- One of two uprights holding a robot's upper arm. Datum: shoulder axis; y sideways from the arm's middle, z up.
- Arm turns with its face at y 39.5, on a 25 × 37 × 7 bearing.
- Floor below: side face y 41, M4 at (x,z) (±56,−123), (±44,−113); 4 mm dowels (±44,−125). Column top: z −131, radius 80.
- Countershaft at z −97: 8 × 16 × 5 bearing from y 67; pulley, 71 mm over its belt, y 42 to 65; belt leaves downward.
- Home switch 10 × 6 × 3, flush at y 41, z −32.
- Loom, 10 mm, enters from outside near z −45, sheds the switch's lead and turns, now 7.5 mm, into the hollow axle through a grommet for a 14 mm hole in a 2 mm wall.
- Cap: 50 mm, at y 84; spigot 32, M3 on radius 20.5.
- Peak loads: 100 N at the axle, in any direction across it; 130 N at the countershaft, downward.
- 200 a year.

Both loads act in the cheek's own plane, so it is printed in PETG lying on its inner face and the layers carry them along their length.

The outside continues the column's 80 mm radius, narrows at the waist and ends round, 62.5 mm above the axis. The wide foot gives the four screws and two dowels their spread.

Both bearing seats are milled after printing, 0.06 mm tight. The smaller one is pressed by only 130 / (16 × 5) = 1.6 MPa. Below the axle a pocket of 38 mm radius clears the belt's back by 2.7 mm and opens downward for it.

The loom comes in by a 22 × 17 mm window, then up a 23 mm wide way, where a slanted 2 mm web holds its grommet. The switch's lead runs into the same way. A boss brings the cap's seat out to y 84. The small blind holes and slots in the outer face carry nothing.

CAD program (CadQuery, mm):

```python
"""Shoulder far cheek."""

import math
import cadquery as cq

BOTH = (-1, 1)


def circle_of(radius, count=4, first=45, centre=(0, 0)):
    turns = [math.radians(first + 360 * k / count) for k in range(count)]
    return [(centre[0] + radius * math.cos(a), centre[1] + radius * math.sin(a)) for a in turns]


def corners_of(wide, high, centre=(0, 0)):
    return [(centre[0] + i * wide / 2, centre[1] + j * high / 2) for i in BOTH for j in BOTH]


CAP_HEAD = 7
CLEARANCE = 4.5
BEARINGS = {6805: (25, 37, 7, 28.8), 688: (8, 16, 5, 10.6)}  # bore, outside, width, over the inner ring
SENSOR = (10, 6, 3)
LEAD_BORE = 6
DOWEL_HOLE = (4.02, 6.5)
SEAT_TIGHT = 0.06

COLUMN_R = 80
COLUMN_TOP = -131
FORK_HALF = 41
SHOULDER_R = 62.5
WAIST = (47, -72)
J2_SHAFT_Z = -97
J2_FAR_SEAT = 67
CAP_D = 50
CAP_HOLES = circle_of(20.5)
CAP_BORE = 32
SHOULDER_CAP_Y = 84
SENSOR_R = 32
FORK_SCREWS = [(i * 56, -123) for i in BOTH]
FORK_LONG_SCREWS = [(i * 44, -113) for i in BOTH]
FORK_DOWELS = [(-44, -125), (44, -125)]
GROMMET = (7.5, 14, 17.5, 2)
GROMMET_AT = cq.Plane(origin=(0, 67, -20), xDir=(1, 0, 0), normal=(0, -1, 3))
SHOULDER_WAY = (11.5, 76)


def block(xs, ys, zs):
    size = [b - a for a, b in (xs, ys, zs)]
    return cq.Workplane("XY").box(*size, centered=False).translate((xs[0], ys[0], zs[0]))


def round_y(d, y0, y1, spots=((0, 0),)):
    return cq.Workplane("XZ", origin=(0, y0, 0)).pushPoints(list(spots)).circle(d / 2).extrude(y0 - y1)


def turned(profile, y=0, z=0):
    """Revolves a profile of (radius, height) about an axis along y."""
    return cq.Workplane("XY", origin=(0, y, z)).polyline(profile).close().revolve(360, (0, 0, 0), (0, 1, 0))


def pear(plane, x0, r0, x1, r1):
    """Two circles on the x axis, joined by their tangents."""
    lean = math.asin((r0 - r1) / (x1 - x0))
    a, b = [(x + r * math.sin(lean), r * math.cos(lean)) for x, r in ((x0, r0), (x1, r1))]
    return (
        cq.Workplane(plane)
        .moveTo(*a)
        .lineTo(*b)
        .threePointArc((x1 + r1, 0), (b[0], -b[1]))
        .lineTo(a[0], -a[1])
        .threePointArc((x0 - r0, 0), a)
        .close()
    )


def screw_holes(spots, grip, sink):
    """Clearance holes, with a counterbore that runs sink back from the head's seat."""
    seat = FORK_HALF + grip
    return round_y(CLEARANCE, FORK_HALF, seat, spots).union(round_y(CAP_HEAD + 0.8, seat, seat + sink, spots))


def bearing_seat(number, y, z, through):
    """A press seat with a lead-in, sunk along y; the shoulder touches the outer ring only."""
    _, out, wide, inner = BEARINGS[number]
    way = CAP_BORE if number == 6805 else math.ceil((out + inner) / 2)
    r = (out - SEAT_TIGHT) / 2
    return turned([(0, 0), (r + 0.4, 0), (r, 0.4), (r, wide), (way / 2, wide), (way / 2, wide + through), (0, wide + through)], y, z)


def domed_column():
    """The column's cylinder with a conical top, its corner rounded by 22."""
    r = 22
    turn = math.atan2(COLUMN_R - 50, 72 - 52)
    x, z = -COLUMN_R + r, 52 - r * math.tan(turn / 2)  # the rounding's centre
    middle, end = [(x - r * math.cos(a), z + r * math.sin(a)) for a in (turn / 2, turn)]
    return (
        cq.Workplane("YZ")
        .moveTo(0, COLUMN_TOP - 2)
        .lineTo(-COLUMN_R, COLUMN_TOP - 2)
        .lineTo(-COLUMN_R, z)
        .threePointArc(middle, end)
        .lineTo(-50, 72)
        .lineTo(0, 72)
        .close()
        .revolve(360, (0, 0, 0), (0, 1, 0))
    )


def shoulder_skin():
    """The far cheek's outside: the column's cylinder, domed at the top and cut to a waisted side view."""
    neck, foot = circle_of(SHOULDER_R, 1, -22)[0], (72, COLUMN_TOP - 4)
    flanks = {s: [(s * x, z) for x, z in (neck, WAIST, (60, -110), foot)] for s in BOTH}
    tangents = {s: [(s * neck[1], -neck[0]), (s * 0.45, -1)] for s in BOTH}
    side = (
        cq.Workplane("XZ", origin=(0, 25, 0))
        .moveTo(*neck)
        .threePointArc((0, SHOULDER_R), (-neck[0], neck[1]))
        .spline(flanks[-1], tangents=tangents[-1])
        .lineTo(*foot)
        .spline(flanks[1], tangents=tangents[1])
        .wire()
        .extrude(-65)
    )
    skin = (
        domed_column()
        .intersect(side)
        .edges()
        .filter(lambda e: e.BoundingBox().ymin > 26 and e.BoundingBox().zlen > 1)
        .fillet(5)
        .intersect(block((-90, 90), (FORK_HALF, 90), (COLUMN_TOP, 80)))
    )
    for x, z in FORK_SCREWS:  # small slots above the lower screws
        skin = skin.cut(block((x - 3, x + 3), (51, 90), (z + 5, z + 7.5)))
    return skin


cheek = shoulder_skin().cut(block((-30, 30), (78.5, 90), (COLUMN_TOP - 1, 80)))
cheek = cheek.union(turned([(0, 70), (31, 70), (CAP_D / 2 + 0.5, SHOULDER_CAP_Y), (0, SHOULDER_CAP_Y)]))
cheek = cheek.cut(bearing_seat(6805, FORK_HALF, 0, 2))
cheek = cheek.cut(round_y(4, SHOULDER_CAP_Y - 6, SHOULDER_CAP_Y, CAP_HOLES))  # heat-set inserts

# the loom's way from its window to the axle
cheek = cheek.cut(block((-SHOULDER_WAY[0], SHOULDER_WAY[0]), (50, SHOULDER_WAY[1]), (-53, 0)))
cheek = cheek.union(cq.Workplane(GROMMET_AT).box(2 * SHOULDER_WAY[0] + 2, 21, GROMMET[3]))
cheek = cheek.cut(cq.Workplane(GROMMET_AT).circle(GROMMET[1] / 2).extrude(GROMMET[3] / 2, both=True))
cheek = cheek.cut(round_y(CAP_BORE, 50, 90))
cheek = cheek.cut(block((-13, 9), (58, 90), (-54, -37)).edges("|Y").fillet(3))

# room for the first stage's pulley
pulley_plane = cq.Plane(origin=(0, FORK_HALF, J2_SHAFT_Z), xDir=(0, 0, -1), normal=(0, 1, 0))
cheek = cheek.cut(pear(pulley_plane, 0, 38, 40, 31).extrude(J2_FAR_SEAT - FORK_HALF))
cheek = cheek.cut(bearing_seat(688, J2_FAR_SEAT, J2_SHAFT_Z, 20))

# sensor pocket and its lead
cheek = cheek.cut(
    cq.Workplane("XZ", origin=(0, FORK_HALF, -SENSOR_R)).rect(SENSOR[0] + 0.3, SENSOR[1] + 0.3).extrude(-SENSOR[2])
)
cheek = cheek.cut(round_y(LEAD_BORE, FORK_HALF, FORK_HALF + 12, [(0, -SENSOR_R)]))

cheek = cheek.cut(screw_holes(FORK_SCREWS, 9, 30))
cheek = cheek.cut(screw_holes(FORK_LONG_SCREWS, 18, 30))
cheek = cheek.cut(round_y(DOWEL_HOLE[0], FORK_HALF - DOWEL_HOLE[1], FORK_HALF + DOWEL_HOLE[1], FORK_DOWELS))
cheek = cheek.cut(round_y(6.5, 66, 90, corners_of(52, 54)))
cheek = cheek.cut(round_y(5, 66, 90, [(26, -54), (0, 56)]))
cheek = cheek.cut(block((-3.5, 3.5), (72, 90), (-117.5, -114.5)))

result = cheek
```
